In a click-on hose connector, something must catch the plug's ridge and let go when a sleeve is pulled. Design that catch. All positions are from the connector's mouth.

- The plug's ridge is 17 mm across, its locking face at 10.4 mm; the neck before it is 13.8 mm.
- The connector's socket is 20.6 mm outside, with 22 mm lugs midway between three windows. The windows are 120° apart, 5.2 mm wide, from 6.9 to 10.1 mm. A seat for this part, 28.3 mm across, is at 29 mm; from 27.6 mm to the seat the socket is 21.4 mm across.
- A spring, 27.6 mm outside, presses it onto that seat with 11 to 13 N.
- The sleeve, 28.4 mm bore, moves back 5 mm. Beside each window it has two ramps, 5.8 mm apart. At rest they fall from 12.7 mm radius at 2 mm to 11 mm at 7 mm. Over each window it has a lock, 1.8 mm wide at 11.8 mm radius, with a 37° end, which at rest begins at 9.8 mm and slopes outward toward the mouth.
- Pull at 4.5 bar: 90 N in all.
- Needed: 200,000 a year, for wet outdoor use.

The catch has to bend at every click and spring back, so I use acetal. It is one ring with three fingers, moulded without slides.

Each finger ends in a tooth that reaches in to 7.3 mm radius and catches the ridge by 1.2 mm. The tooth's back is square, so the pull does not lift it. It bears 30 N on 5.9 mm², or 5 MPa, and leans on the window's edge, so the finger itself carries little.

The fingers are 9 mm wide, 1 to 1.2 mm thick and about 18 mm long. They follow the ring's curve, so at the root their inner edges lie 1.2 mm from the neutral axis. Lifting a tooth by 1.5 mm strains them by 3 × 1.5 × 1.2 / 18², about 1.7%. Fitting the ring over the 20.6 mm socket lifts the teeth by 3 mm, which strains the fingers by 3.3%, but only once. Acetal takes some 2% at every click and 4% once. The ears on both sides of the tooth ride up the sleeve's ramps.

A cam on each back, sloped at 37°, meets the sleeve's lock: a tooth can rise only by driving the sleeve against its spring. A slot down each finger gives the lock room to travel.

The 22.4 mm bore passes the connector's lugs, and the flange takes the spring.

The part in FreeCAD (millimetres):

```python
"""Latch ring."""

import FreeCAD as App
import Part
from FreeCAD import Vector
from math import radians, tan

RIDGE_R = 8.5
SEAT = 29
SEAT_R = 14.15
WAIST_R = 10.7
LUG_R = 11
FINGERS, FINGER_ANGLE, FINGER_ROOT, FINGER_W, FINGER_R, FINGER_T, FINGER_SLOT, FLANGE_T = 3, 180, 26.8, 9, 10.65, 1, 2.8, 1.2
TOOTH = 7.2
TOOTH_L = 2.7
TOOTH_W = 5
TOOTH_R = 7.3
CAM_R = 12.1
LOCK_ANGLE = 37
TOOTH_BACK = TOOTH + TOOTH_L


def turned(*corners):
    """A half section through corners (radius, height), revolved about Z."""
    points = [Vector(r, 0, z) for r, z in corners]
    face = Part.Face(Part.makePolygon(points + points[:1]))
    return face.revolve(Vector(0, 0, 0), Vector(0, 0, 1), 360)


def wedges(count, angle, r0, r1, *widths):
    """Radial bars from r0 to r1, evenly spaced about Z from that angle; widths are (height, width)."""
    side = [Vector(r0, w / 2, z) for z, w in widths] + [Vector(r0, -w / 2, z) for z, w in widths[::-1]]
    bar = Part.Face(Part.makePolygon(side + side[:1])).extrude(Vector(r1 - r0, 0, 0))
    return [bar.rotated(Vector(0, 0, 0), Vector(0, 0, 1), angle + k * 360 / count) for k in range(count)]


def finger_slots():  # in which the sleeve's locks run
    return wedges(FINGERS, FINGER_ANGLE, FINGER_R - 0.5, CAM_R + 0.1, (TOOTH_BACK, FINGER_SLOT), (SEAT, FINGER_SLOT + 0.35))


back, bore, flange, slope = FINGER_R + FINGER_T, LUG_R + 0.2, SEAT - FLANGE_T, tan(radians(LOCK_ANGLE))
leaf = turned((FINGER_R + 0.5, TOOTH), (back, TOOTH), (back + 0.4, FINGER_ROOT), (back + 0.4, SEAT), (WAIST_R + 0.12, SEAT), (FINGER_R, TOOTH_BACK), (FINGER_R, TOOTH + 1.2))
tooth = turned((TOOTH_R, TOOTH_BACK), (TOOTH_R, TOOTH_BACK - 0.6), (RIDGE_R + 0.3, TOOTH), (back - 0.2, TOOTH), (back - 0.2, TOOTH_BACK))
cam = turned((FINGER_R + 0.6, TOOTH), (CAM_R, TOOTH), (CAM_R, TOOTH_BACK - (CAM_R - back) / slope), (back, TOOTH_BACK), (FINGER_R + 0.6, TOOTH_BACK))

ring = turned((bore, FINGER_ROOT), (CAM_R + 0.05, FINGER_ROOT), (CAM_R + 0.05, flange), (SEAT_R - 0.1, flange), (SEAT_R - 0.05, SEAT), (bore + 0.05, SEAT))
for body, width in ((leaf, FINGER_W), (tooth, TOOTH_W - 0.1), (cam, FINGER_SLOT - 0.1)):
    for bar in wedges(FINGERS, FINGER_ANGLE, 5, SEAT_R, (TOOTH, width), (SEAT, width + 0.4)):
        ring = ring.fuse(bar.common(body))
for slot in finger_slots():
    ring = ring.cut(slot)

result = ring.removeSplitter()
Part.show(result)
```
